Cover and nozzle under the tip of a tap's spout. The plate keeps a pressurised insert in place and shapes the water into a wide, flat stream.

Datum: centre of the recess floor in the spout; Y toward the column, Z up.
- Recess: 27.4 x 31 mm (long in Y), corner radius 3.4, 2 mm deep.
- One M3 thread in the floor at Y 5.
- Nozzle face: centre at Y -9.5, Z -4.5; stream 23° forward of vertical.
- Insert: a 19.6 x 9 mm tube, corner radius 3.2, on the stream's axis, ending 2 mm behind the nozzle's face. Its opening is 17.2 x 6.6 mm.
- Force from the insert along the stream: 234 N at 10 bar, 375 N in the 16 bar test.
- Drinking water to 70 °C, lime, cleaning agents.
- Must come off with a hex key. 40,000 a year.

With one screw, the plate is a lever: the insert pushes in front, the rear edge bears on the recess. The force's line crosses the floor 12.6 mm ahead of the screw. At 10 bar the plate, 4 mm thick there, bends at about 215 × 12.6 / 53 = 51 MPa. PPS-GF40 bears that in hot water. At 16 bar it is about 80 MPa, and more at the hole's edge, so the proof test has to confirm it.

The rim is 27.2 x 30.8 mm and fills the recess with 0.1 mm all round. A countersunk M3 screw keeps the underside smooth.

The nozzle hangs lower, its face square to the stream. A socket of 19.9 x 9.3 mm guides the insert's tube. Below it, six slots of 1.9 x 6.6 mm leave vanes 1 mm thick and 2 mm high, which part the water into a flat stream.

It is injection moulded. The socket widens to the top and the slots' front walls stand upright, so that the core draws straight.

CAD program (CadQuery, mm):

```python
"""Outlet plate."""

from math import radians, tan
import cadquery as cq

PLAY = 0.2
STREAM = 23
OUTLET = cq.Location((0, -154.5, 133), (-STREAM, 0, 0))
NOZZLE_W, NOZZLE_BACK, NOZZLE_R = 23, 6, 1.5
POCKET = (22, 11.4, 4.4)
GLAND = 1.2
SLOT, SLOTS, SLOT_PITCH, VANE_H = (1.9, 6.6), 6, 2.9, 2
PLATE, PLATE_Y, PLATE_TOP, PLATE_RIM, PLATE_T = (27.4, 31, 3.4), -145, 137.5, 2.5, 4
PLATE_SCREW_Y = -140


def inset(outline, by):
    """A rounded rectangle, smaller all round."""
    return outline[0] - 2 * by, outline[1] - 2 * by, outline[2] - by


def rounded(width, height, radius):
    return cq.Sketch().rect(width, height).vertices().fillet(radius)


# Carries the insert against the supply's pressure; its deep nozzle parts the water between vanes into a flat stream
nozzle = cq.Location((0, -PLATE_Y, -PLATE_TOP)) * OUTLET
rear, screw_y, slant = PLATE[1] / 2 - 1, PLATE_SCREW_Y - PLATE_Y, tan(radians(STREAM))
socket, half = inset(POCKET, GLAND - 0.15), SLOT[1] / 2


def side(y, z):
    return (nozzle * cq.Location((0, y, z))).toTuple()[0][1:]


def up_to(y, level):
    return side(y, 0)[0] + (level - side(y, 0)[1]) * slant, level


# nozzle, its ends drafted by 1 degree to narrow downwards
depth = 10
top, bottom = NOZZLE_W / 2, NOZZLE_W / 2 - depth * tan(radians(1))
ends = (
    cq.Workplane("XZ")
    .polyline([(-top, 0), (-bottom, -depth), (bottom, -depth), (top, 0)])
    .close()
    .extrude(PLATE[1], both=True)
)
plate = (
    cq.Workplane("YZ")
    .polyline([
        side(-NOZZLE_BACK, 0), side(NOZZLE_BACK, 0), up_to(NOZZLE_BACK, -PLATE_T),
        (screw_y + 5, -PLATE_T), (rear, -PLATE_RIM), (rear, 0), up_to(-NOZZLE_BACK, 0),
    ])
    .close()
    .extrude(NOZZLE_W, both=True)
    .intersect(ends)
    .faces(cq.selectors.ParallelDirSelector(cq.Vector(0, 1, -slant)))
    .edges("not |X")
    .fillet(NOZZLE_R)
)

# rim, in the spout's recess
plate = plate.union(cq.Workplane("XY").placeSketch(rounded(*inset(PLATE, 0.1))).extrude(-PLATE_RIM))

# socket for the insert
front, back = side(-socket[1] / 2, VANE_H)[0], up_to(socket[1] / 2, 0)[0]
floor = rounded(*socket).moved(nozzle * cq.Location((0, 0, VANE_H)))
mouth = rounded(socket[0] + PLAY, back - front + PLAY, socket[2]).moved(
    cq.Location((0, (front + back) / 2, 0))
)
plate = plate.cut(cq.Workplane("XY").placeSketch(floor, mouth).loft(ruled=True, combine=False))

# slots between vanes
slot = (
    cq.Workplane("YZ")
    .polyline([
        side(slant - half, -1), side(half, -1), side(half, VANE_H), side(-half - VANE_H * slant, VANE_H),
    ])
    .close()
    .extrude(SLOT[0] / 2, both=True)
)
for k in range(SLOTS):
    plate = plate.cut(slot.translate(((k - (SLOTS - 1) / 2) * SLOT_PITCH, 0, 0)))

underside = cq.Plane(origin=(0, screw_y, -PLATE_T), xDir=(1, 0, 0), normal=(0, 0, -1))
plate = (
    plate.copyWorkplane(cq.Workplane(underside))
    .pushPoints([(0, 0)])
    .cskHole(2 * 1.7, 2 * 3.36, 90)  # ISO 10642 M3
)

result = plate
```
